A cabinet has pairs of doors with a lock on only one of each pair. The other door needs something on its free edge that the locked door holds shut.

- Datum: the plain door's free edge (x = 0, toward the other door), the door's outer face (depth 0) and mid-height.
- The locked door's edge begins at x = 3 mm; its flange is 1.5 mm thick.
- That flange has a notch 44 mm high, centred, from depth 20 to 24 mm.
- A fixed upright strip lies behind both doors at depth 24 mm.
- The plain door's own edge flange is 1.5 mm steel, 24 mm deep.
- Someone may pull at the plain door with 40 N.
- It must not catch as the locked door swings shut over it.
- Indoors, wiped down; 600 a year.

Between the notch's bottom and the fixed strip there are 4 mm. A 3 mm plate lying against the strip leaves 1 mm of play for the locked door to close over, so the part is a flat tab of DC01, laser cut and welded to the door's flange before coating.

It reaches 14 mm: 3 mm across the gap, 1.5 mm through the other flange and 9.5 mm beyond. It can't slip out if the doors hang a little apart. At 40 mm high it has 2 mm above and below in the notch.

Strength is no concern. A 40 N pull acts at most 4.5 mm from the weld, and 40 x 4.5 / 60 mm³ = 3 MPa. The other door's flange passes the tab 3 to 4.5 mm from its root, where the 2 mm above and below keep it from catching. The two outer corners are rounded to 4 mm for hands and cloths, because the tab stands out bare while the locked door is open.

The model, in FreeCAD:

```python
"""Door tongue. On the edge of a door without a lock: the locked door traps it against the mullion."""

import FreeCAD as App
import Part
from FreeCAD import Vector

PLATE = 3
DOOR_DEEP = 24
TONGUE_LENGTH = 14
TONGUE_HIGH = 40

z = TONGUE_HIGH / 2
tongue = Part.makeBox(TONGUE_LENGTH, PLATE, TONGUE_HIGH, Vector(0, DOOR_DEEP - PLATE, -z))
corners = [
    e for e in tongue.Edges
    if abs(e.CenterOfMass.x - TONGUE_LENGTH) < 1e-6 and abs(e.Length - PLATE) < 1e-6
]
tongue = tongue.makeFillet(4, corners)

result = tongue
Part.show(result)
```
